- Fixes a bought propeller to a spindle, and serves as the drone's foot when it stands on the floor.
- Datum: a step on the spindle, z = 0, from 2.98 down to 2.48 mm in diameter. The thin stem ends at z = 7.1 mm and has a 1 mm cross hole at z = 5.6 mm.
- A circlip on the spindle reaches up to z = −1.2 mm and must stay clear.
- The propeller has a 5 mm bore and a hub 8.6 mm across and 5 mm high.
- It is held by a low M5 lock nut, 4.5 mm high, whose nylon ring must be fully passed.
- Propellers are changed with hand tools, without loading the drive joint.
- Torque 0.015 N m at up to 41,000 rpm; landing 6.7 N along the axis.
- 400 a year.

This hub must centre the propeller, pass its torque and take the floor's push. Its nose stops on the spindle's step, so a landing does not shear the pin.

A 1 x 4 mm coiled pin carries the torque: 0.015 N m / (2 × 1.63 mm) = 4.6 N at each end, on 0.75 mm² of hub, or 6 MPa. The pin lies inside the propeller's seat, sunk 0.5 mm at both ends, so the propeller's bore keeps it in.

The 9.5 mm flange supports the propeller. Two flats, 8 mm apart, take a thin spanner while the nut is turned. The stud is 10.4 mm long: 5 for the propeller, 4.5 for the nut and 0.9 beyond, so the thread passes the nylon ring and the stud's tip meets the floor first.

It is turned from 7075 aluminium, light and strong enough for an M5 thread, and plated.

CAD program (CadQuery, mm):

```python
"""Propeller hub. The spindle's step, z = 0 in the brief, is at z = 14.6 here."""

import cadquery as cq

HUB_PIN_D = 1
HUB_BORE = 2.5
HUB_NOSE_Z, HUB_NOSE_D, HUB_CONE_D = 14.6, 3.6, 5.4  # the nose stops on a step of the spindle
FLANGE_Z, FLANGE_T, FLANGE_D = 17.6, 1.2, 9.5
HUB_FLATS = 8  # a thin spanner holds the flange against the propeller's nut
STUD_D = 5
TIP_CHAMFER = 0.4
TIP_Z = 29.2
HUB_BORE_END, HUB_PIN_Z = 22.6, 20.2
PROP_Z = FLANGE_Z + FLANGE_T
HUB_PROFILE = [(STUD_D / 2 - TIP_CHAMFER, TIP_Z), (STUD_D / 2, TIP_Z - TIP_CHAMFER), (STUD_D / 2, PROP_Z), (FLANGE_D / 2, PROP_Z),
               (FLANGE_D / 2, FLANGE_Z), (HUB_CONE_D / 2, FLANGE_Z), (HUB_NOSE_D / 2, HUB_NOSE_Z)]

bore = cq.Workplane("XY", origin=(0, 0, HUB_NOSE_Z)).circle(HUB_BORE / 2).extrude(HUB_BORE_END - HUB_NOSE_Z)
pin_hole = cq.Workplane("YZ", origin=(0, 0, HUB_PIN_Z)).circle(HUB_PIN_D / 2).extrude(STUD_D, both=True)

hub = (
    cq.Workplane("XZ")
    .polyline([(0, TIP_Z), *HUB_PROFILE, (0, HUB_NOSE_Z)])
    .close()
    .revolve(360, (0, 0, 0), (0, 1, 0))
    .intersect(cq.Workplane("XY").box(HUB_FLATS, 2 * FLANGE_D, 2 * TIP_Z, centered=(True, True, False)))
    .cut(bore)
    .cut(pin_hole)
)

result = hub
```
